- Carries the motor of a toy tank ahead of its deck.
- Datum: motor axis and face; y rearward, z from the face toward the deck.
- Motor: 24.4 mm can, 6.45 x 1 mm pilot, M1.7 threads 2.6 deep on a 16.5 circle.
- Deck: 2.5 thick, near face at z = 10.7, front edge at y = 17.6. It has 2.1 mm holes on a 5 mm pitch, among them one at x = 0, y = 22.6.
- A gun holder's M2 screws pass the deck at x = −25 and 20, y = 57.6.
- A screwdriver must reach the deck at x = 4.5, y = 32.6.
- A gear's rim turns at z = 5.3.
- The motor's worm must mesh without adjustment.
- A thumb presses the can toward the deck with 25 N; the gear must stay free.
- 20,000 a year.

The motor's face lies 10.7 mm from the deck, so the mount is a Z: a 2.2 mm plate for the motor, a cross wall before the deck's edge, and a foot along the deck. The plate leaves 3.1 mm to the gear.

The thumb's 25 N acts 17.6 mm ahead of the deck's edge. A foot held only at y = 22.6 would load its screws with 88 N. It runs on to the gun holder's screws, 40 mm behind the edge, where 11 N is enough. At the wall a bare plate would see 25 × 14.6 / 20 = 18 MPa. Two gussets and two ribs in line add stiffness. I estimate 0.1 mm per newton, so 2.5 of the 3.1 mm is used. The tilt also presses the worm toward its wheel and may bind the drive; this must be tested.

Two 2 mm pegs, 30 mm apart, place the worm, and one mould half forms both them and the pilot hole. A 15 x 18 mm window lets the screwdriver through. ABS from a two-plate mould suits the shape and price.

The model, in CadQuery:

```python
"""Motor mount. A Z: the motor's plate, a cross wall whose lip stands before the base's edge, and a ribbed foot under the base.

Two pegs in the base's grid, and the motor's pilot in its hole, set the worm within 0.17 sideways and 0.13 toward its wheel, so nothing is adjusted.
With all play taken up, the worm keeps half its depth of mesh and stays 0.3 off the axle gear."""

from math import radians, tan
import cadquery as cq

GRID = 5
DRAFT = 0.5
PLAY = 0.1
LEAD_IN = 0.3
BOLT_D = 2.2  # clearance for M2
INSIDE_R = 0.4
COUNTER_Y = 3 * GRID
RAIL_H = 10
DECK_Z = -RAIL_H / 2
BASE_L = 75
BASE_T = 2.5
BASE_Y = 12.5 * GRID
UNDER_Z = DECK_Z - BASE_T
MODULE = 0.5
WHEEL_TEETH = 20
WORM_D = 6
WORM_PITCH_D = WORM_D - 2 * MODULE
MOTOR_PCD = 16.5
MOTOR_X = 0.5 * GRID
MOTOR_Y = COUNTER_Y - (WHEEL_TEETH * MODULE + WORM_PITCH_D) / 2 - PLAY
MOUNT_W, MOUNT_T, MOUNT_DROP = 24.8, 2.2, 8.5
PILOT_HOLE_D, MOTOR_HOLE_D = 6.6, 1.9
WALL_W, WALL_LEAN, WALL_LIP_H = 40, 3, 2
MOUNT_BOLT_PITCH, MOUNT_BOLT_Y = 2 * GRID, 6 * GRID
MOUNT_BOLT_XS = (MOTOR_X - MOUNT_BOLT_PITCH / 2, MOTOR_X + MOUNT_BOLT_PITCH / 2)
PEG_D, PEG_H, PEG_PITCH = 2, 2.2, 6 * GRID
MOUNT_RIB_T, MOUNT_RIB_PITCH, GUSSET_L = 1.6, 19, 11
FOOT_WINDOW_W, FOOT_WINDOW_L, FOOT_WINDOW_Y, FOOT_WINDOW_R = 15, 18, 45, 2
MOTOR_Z = UNDER_Z - MOUNT_DROP - MOUNT_T
WALL_Y = BASE_Y - BASE_L / 2 - 2 * PLAY
GUN_Y = 13 * GRID
GUN_BOLT_X = 4.5 * GRID
BAR_W = 12
FROM_EDGE = (True, False)

top, wall_y, tail_y = UNDER_Z - MOTOR_Z, WALL_Y - MOTOR_Y, GUN_Y - MOTOR_Y
lean, slope = tan(radians(WALL_LEAN)), tan(radians(2 * DRAFT))
heel_y, half = wall_y - top * lean, WALL_W / 2 - top * slope
plate = (
    cq.Workplane("XY")
    .moveTo(-MOUNT_W / 2, heel_y)
    .lineTo(-MOUNT_W / 2, 0)
    .threePointArc((0, -MOUNT_W / 2), (MOUNT_W / 2, 0))
    .lineTo(MOUNT_W / 2, heel_y)
    .close()
    .extrude(MOUNT_T)
    .faces(">Z")
    .edges("not >Y")
    .fillet(INSIDE_R)
)
wall = (
    cq.Workplane("XY", origin=(0, heel_y - MOUNT_T / 2, 0))
    .rect(WALL_W, MOUNT_T)
    .transformed(offset=(0, wall_y - heel_y, top))
    .rect(2 * half, MOUNT_T)
    .loft()
)
lip = (
    cq.Workplane("XY", origin=(0, wall_y - MOUNT_T / 2, top))
    .rect(2 * half, MOUNT_T)
    .extrude(WALL_LIP_H, taper=2 * DRAFT)
)

# The foot with its window for the screwdriver, the pegs, and two ribs in line with two gussets
left, right = [side * (GUN_BOLT_X + BAR_W / 2) - MOTOR_X for side in (-1, 1)]
toe_y, front, rear = wall_y - MOUNT_T * lean, tail_y - BAR_W / 2, tail_y + BAR_W / 2
window = (
    cq.Workplane("XY", origin=(0, FOOT_WINDOW_Y - MOTOR_Y, top - MOUNT_T / 2))
    .box(FOOT_WINDOW_W, FOOT_WINDOW_L, MOUNT_T)
    .edges("|Z")
    .fillet(FOOT_WINDOW_R)
)
foot = (
    cq.Workplane("XY", origin=(0, 0, top))
    .polyline([(-half, toe_y), (half, toe_y), (right, front), (right, rear), (left, rear), (left, front)])
    .close()
    .extrude(-MOUNT_T)
    .edges("|Z and >Y")
    .fillet(BAR_W / 2)
    .pushPoints(
        [(x - MOTOR_X, MOUNT_BOLT_Y - MOTOR_Y) for x in MOUNT_BOLT_XS]
        + [(side * GUN_BOLT_X - MOTOR_X, tail_y) for side in (-1, 1)]
    )
    .hole(BOLT_D)
    .cut(window)
)
pegs = (
    cq.Workplane("XY", origin=(0, MOUNT_BOLT_Y - MOTOR_Y, top))
    .rarray(PEG_PITCH, 1, 2, 1)
    .circle(PEG_D / 2)
    .extrude(PEG_H)
    .edges(">Z")
    .chamfer(LEAD_IN)
)
mount = plate.union(wall).union(lip).union(foot).union(pegs)

thin = MOUNT_RIB_T - 2 * MOUNT_DROP * slope
for x in (-MOUNT_RIB_PITCH / 2, MOUNT_RIB_PITCH / 2):
    rib = (
        cq.Workplane("XY", origin=(x, heel_y - PLAY, 0))
        .rect(thin, GUSSET_L, centered=FROM_EDGE)
        .transformed(offset=(0, toe_y - heel_y, top - MOUNT_T))
        .rect(MOUNT_RIB_T, front - toe_y, centered=FROM_EDGE)
        .loft()
    )
    gusset_y = heel_y - MOUNT_T / 2 - GUSSET_L
    gusset = (
        cq.Workplane("XY", origin=(x, gusset_y, MOUNT_T))
        .rect(MOUNT_RIB_T, GUSSET_L, centered=FROM_EDGE)
        .transformed(offset=(0, wall_y - MOUNT_T - PLAY - gusset_y, top - MOUNT_T))
        .rect(thin, MOUNT_T / 2, centered=FROM_EDGE)
        .loft()
    )
    mount = mount.union(rib).union(gusset)

holes = (
    cq.Workplane("XY")
    .circle(PILOT_HOLE_D / 2)
    .pushPoints([(-MOTOR_PCD / 2, 0), (MOTOR_PCD / 2, 0)])
    .circle(MOTOR_HOLE_D / 2)
    .extrude(MOUNT_T)
)

result = mount.cut(holes)
```
